Each of 18 carriers built a year must show its maker's data, such as serial number, mass, payload and voltage, where a fitter standing beside it can read them. The place is the middle of the deck's long side, 260 mm above the floor, on a painted steel tube whose flat face is 288 mm high. A welded joint crosses the face there, and the tube must not be drilled. People brush past it, and it gets wiped with cleaning agents.

The plate has to stay legible in a paint shop and be fixed without holes. Aluminium 5052 doesn't rust where its coating gets scratched, and at 2 mm it stays flat across the welded joint.

It measures 250 x 105 mm and fits well inside the tube's flat face. Without screw holes the whole face is free for text, and acrylic foam tape holds it over its full back, provided that the welded joint is flush there. The tape is only about 1 mm thick, and a weld bead left as it is can stand 1 to 2 mm proud, so that the plate would rock on it. The bead must therefore be ground flush over the plate's height of 105 mm, and a little beyond, before the tube is painted. The corners are rounded to 8 mm, so they neither catch clothing nor start to peel. The laser cuts the outline, tumbling takes off the burr, and a white powder coat gives the ground for the print.

CAD program (build123d, mm):

```python
"""Type plate."""

from build123d import *

PITCH = {3: 0.5, 4: 0.7, 5: 0.8, 6: 1.0, 8: 1.25, 10: 1.5, 12: 1.75, 16: 2.0, 20: 2.5, 24: 3.0}
BASE = (Align.CENTER, Align.CENTER, Align.MIN)
SIGN_T = 2
TYPE_PLATE = (250, 105)


def drill(holes):
    """Cuts a list of holes into the part in hand."""
    for d, depth, kind in dict.fromkeys(hole[2:5] for hole in holes):
        with Locations(*[Plane(hole.at, z_dir=hole.way) for hole in holes if hole[2:5] == (d, depth, kind)]):
            Cylinder(d / 2, depth, align=BASE, mode=Mode.SUBTRACT)
            if kind == "blind tap":
                Cylinder((d - PITCH[d]) / 2, depth + 3 * PITCH[d], align=BASE, mode=Mode.SUBTRACT)


def plate(length, width, t, corner, holes=(), centre=(0, 0)):
    with BuildPart() as part:
        with BuildSketch(), Locations(centre):
            RectangleRounded(length, width, corner)
        extrude(amount=t)
        drill(holes)
    return part.part


result = plate(*TYPE_PLATE, SIGN_T, 8)
```
